Please design a gripper finger that lifts capped vials out of a crowded rack. Two identical ones face each other; 400 a year.

Datum: the finger's vertical shaft, x = 0, and its lower end, z = 0; the vial is at x = -38. The shaft has a flat up to z = 16, 4.5 mm off its axis and facing away from the vial's centre plane, with M2.5 threads at z = 5 and 12. The cap, 21 mm wide from z = -29 to -21, just touches the flat's plane. A rubber pad, 10 x 3 x 0.5 mm, goes between.

The next cap in the row stands 23 mm nearer the shaft. The neighbouring row is 28 mm aside, and the finger must open about 3 mm there.

Swung out 19° about its shaft, which is 6 mm off the vial's centre plane, the finger must also land on a guard ring of 52 to 58 mm round the vial's axis. A vial weighs 50 g, but a stalled lift can press 75 N upward at the pad or on the guard. It must spring back.

The vial's weight is nothing; the stalled lift decides. At the far end, where the guard touches, 75 N bends the finger beside its tab with 75 x 42.75 = 3,200 N mm. A section 3 mm thick and 3.5 mm high then sees 523 MPa, and soft stainless would stay bent. I take 420, laser-cut flat and hardened to 45 HRC, which springs back.

Between two rows there are 7 mm from cap to cap. A 3 mm finger and its pad leave 3.5 mm to open.

The outline is cranked. The gripping bar runs low, at z = -26.25, near the middle of the cap's height. It turns up at x = -25.25, before the next cap reaches its full width, then passes over that cap and slopes up to the shaft.

The bar ends at x = -46, 3 mm beyond the pad. With the finger open at 19°, this end lies 27 mm from the vial's axis and rests on the guard. A tab 6.5 mm wide, up to z = 16, takes the two screws.

Those screws alone don't hold it in a stall. At the far end 75 x 46 = 3,450 N mm turns the tab, which asks 490 N of each screw, 7 mm apart; an M2.5 screw drawn to 1,000 N grips with about 150 N. With screws only, the tab would slip by the 0.4 mm of play in its 2.9 mm holes, and the finger's end would stay up to 2.6 mm high. So I also bond it: toughened epoxy over the tab's 6 x 16 mm on the flat, and in both screw holes, with the steel abraded and degreased first. It sees about 14 MPa there and bears 25, so the finger springs back with its steel. The screws hold the bar level until the epoxy has cured. A damaged finger is then changed together with its shaft.

The model, in CadQuery:

```python
"""Finger."""

import math
import cadquery as cq

FINGER_T = 3
FINGER_W = 3.5
FINGER_PATH = [(-46, -26.25), (-25.25, -26.25), (-25.25, -14.5), (-8, -1.5), (0, -1.5)]  # from its shaft
FINGER_SCREWS, FINGER_TAB = (5, 12), (6.5, 16)  # epoxy on the shaft's flat and in the screws' holes keeps the tab from turning
CLEAR = {1.6: 1.8, 2: 2.4, 2.5: 2.9, 3: 3.4, 4: 4.5, 5: 5.5, 6: 6.6}


def walk(line, radius):
    """The places and headings where the straights of a path with rounded corners start and end."""
    headings = [(b - a).normalized() for a, b in zip(line, line[1:])]
    marks = [(line[0], headings[0])]
    for corner, before, after in zip(line[1:], headings, headings[1:]):
        setback = radius * math.tan(before.getAngle(after) / 2)
        marks += [(corner - before * setback, before), (corner + after * setback, after)]
    return marks + [(line[-1], headings[-1])]


def band(marks, t, plane):
    """The section of bent or rolled sheet along its middle line."""
    right, left = [
        [(place.x - side * way.y * t / 2, place.y + side * way.x * t / 2) for place, way in marks]
        for side in (-1, 1)
    ]
    section = plane.moveTo(*right[0])
    for k, point in enumerate(right[1:]):
        section = section.tangentArcPoint(point, relative=False) if k % 2 else section.lineTo(*point)
    left.reverse()
    section = section.lineTo(*left[0])
    for k, point in enumerate(left[1:]):
        section = section.tangentArcPoint(point, relative=False) if k % 2 else section.lineTo(*point)
    return section.close()


line = [cq.Vector(*p) for p in FINGER_PATH]
face = cq.Workplane("XZ", origin=(0, -FINGER_T / 2, 0))
bottom = line[-1].y - FINGER_W / 2

tab = (
    cq.Workplane("XY")
    .box(FINGER_TAB[0], FINGER_T, FINGER_TAB[1] - bottom, centered=(True, True, False))
    .edges("|Y")
    .fillet(1)
    .translate((0, 0, bottom))
)
finger = (
    band(walk(line, FINGER_W), FINGER_W, face)
    .extrude(-FINGER_T)
    .union(tab)
    .copyWorkplane(face)
    .pushPoints([(0, h) for h in FINGER_SCREWS])
    .hole(CLEAR[2.5])
)

result = finger
```
